Ten number wheels turn on a 4.95 mm shaft, and the row needs a spacer between the first wheel's flat side and the steel arm at the end. With the wheel's side as datum, the arm's face lies 4.7 mm away; a 0.3 mm shim and 0.075 mm of end play come out of that length. An inked felt pad lies 11.4 mm from the shaft's axis and must not be touched. The clerk pushes the wheels round with a pencil, so they lean on the spacer and rub; 60,000 are required each year.

The spacer rubs against a turning wheel with little oil, so it is moulded in acetal, which slides well dry.

Its length is 4.7 - 0.3 - 0.075 = 4.325 mm; the shim takes up the scatter of the whole row. A disc 22 mm across and 1.8 mm thick faces the wheel and gives it a broad surface to lean on. At 11 mm radius it would be 0.4 mm clear of the felt if centred; loose on the shaft, it hangs (5.2 - 4.95) / 2 = 0.125 mm lower, which still leaves 0.275 mm.

Behind the disc only a sleeve of about 8.5 mm reaches the shim. Its wall is close to the disc's thickness, so the piece cools evenly, and a 0.8 mm fillet joins the two. The bore is 5.2 mm at its narrow end, loose on the shaft, so it needs no reaming. All round faces have slight draft for a two-plate mould.

The part in CadQuery (millimetres):

```python
"""Spacer."""

import cadquery as cq

FIRST_X = -21.5
END_PLAY = 0.15
SHIM_T = 0.3
SWING_T = 1
SWING_X = 27.2
SPACER_L = SWING_X - SWING_T + FIRST_X - SHIM_T - END_PLAY / 2

# radius of the tapered neck where it meets the flange
neck_r = 4.3 + (4.2 - 4.3) * 1.8 / SPACER_L

spacer = (
    cq.Workplane("XZ")
    .polyline(
        [
            (2.6, 0),
            (11, 0),
            (10.95, 1.8),
            (neck_r, 1.8),
            (4.2, SPACER_L),
            (2.65, SPACER_L),
        ]
    )
    .close()
    .revolve(360, (0, 0, 0), (0, 1, 0))
    # root of the neck: fourth smallest circle
    .edges(cq.selectors.RadiusNthSelector(3))
    .fillet(0.8)
)

result = spacer
```
